On top of a truck's mast a navigation scanner stands on a flat plate. It needs a guard round its base and plugs against knocks from hands and cartons. Datum: the plate's upper face and centre; y rearward, mm.

- The plate is 265 wide in x and 200 long in y, with M4 threads at (±112, ±62).
- The scanner is Ø84, centred at y = -15. Its window starts 73 above the plate and must stay free all round.
- Its socket reaches back to y = 34, 43 above the plate.
- The scanner stands on a carrier, 155 wide and 110 long, whose top is 25 above the plate.
- Leads rise through the plate at y = 57.
- A lamp's bracket, 44 wide, has its foot on the plate in front of y = -69 and stands upright at y = -92.
- The guard goes on last, from above.
- Indoors; 300 a year.

I fold one strip of 2.66 mm S235 into a hat: two feet, two sides and a top. It is laser-cut, takes four bends and is then coated.

The hat is 194 wide outside, so it clears the 155 wide carrier. Its top is 68.2 above the plate, 5 mm under the scanner's window. The feet reach out to x = ±121 and take the four M4 screws where a key reaches them from above.

It is 160 long and open at front and back. The lamp bracket's foot can therefore run in under the front edge, and the leads have room behind the scanner.

The top has an opening of 140 x 112, centred at y = -12. It runs from y = -68 to 44, so the scanner passes with at least 11 mm to spare when the guard is lowered over it. The socket, 43 above the plate, stays below the top and need not pass. What remains is a closed frame, 27 wide at the sides, which ties the two walls together. Each side also has a small window and a slanted slot.

The part in CadQuery (millimetres):

```python
"""Guard. It stands on z = 0."""

import cadquery as cq


def corners(x, y, centre=(0, 0)):
    return [(centre[0] + i * x, centre[1] + k * y) for i in (1, -1) for k in (1, -1)]


T3 = 2.66
T5 = 4.76
T6 = 6.35
BEND_R = {T3: 3, T5: 5, T6: 8}
CLEAR = {3: 3.4, 4: 4.5, 5: 5.5, 6: 6.6, 8: 9}
HEAD_Z = 1858
HEAD_TOP = HEAD_Z + T5
GUARD_HALF, GUARD_TOP, GUARD_L, GUARD_FOOT, GUARD_OPENING = 97, 1931, 160, 24, (140, 112)
GUARD_SCREWS_AT = corners(112, 62)
LIDAR_Y = -15

top, toe = GUARD_TOP - HEAD_TOP, GUARD_HALF + GUARD_FOOT
inner = BEND_R[T3]
outer = inner + T3

# Half of the folded sheet, from the middle of the top to the toe and back
guard = (
    cq.Workplane("XZ")
    .moveTo(0, top)
    .lineTo(GUARD_HALF - outer, top)
    .tangentArcPoint((GUARD_HALF, top - outer), relative=False)
    .lineTo(GUARD_HALF, outer)
    .tangentArcPoint((GUARD_HALF + inner, T3), relative=False)
    .lineTo(toe, T3)
    .lineTo(toe, 0)
    .lineTo(GUARD_HALF + inner, 0)
    .tangentArcPoint((GUARD_HALF - T3, outer), relative=False)
    .lineTo(GUARD_HALF - T3, top - outer)
    .tangentArcPoint((GUARD_HALF - outer, top - T3), relative=False)
    .lineTo(0, top - T3)
    .close()
    .extrude(GUARD_L / 2, both=True)
    .mirror("YZ", union=True)
)

# Opening in the top and screw holes in the feet
opening = (
    cq.Workplane("XY", origin=(0, LIDAR_Y + 3, 0))
    .rect(*GUARD_OPENING)
    .extrude(top)
    .edges("|Z")
    .fillet(12)
)
screws = cq.Workplane("XY").pushPoints(GUARD_SCREWS_AT).circle(CLEAR[4] / 2 + 0.25).extrude(top)

# Window and slanted slot through both sides
window = (
    cq.Workplane("YZ", origin=(0, -30, 46))
    .rect(22, 12)
    .extrude(toe, both=True)
    .edges("|X")
    .fillet(3)
)
slot = cq.Workplane("YZ", origin=(0, 36, 35)).slot2D(42, 7, -65).extrude(toe, both=True)

result = guard.cut(opening).cut(screws).cut(window).cut(slot)
```
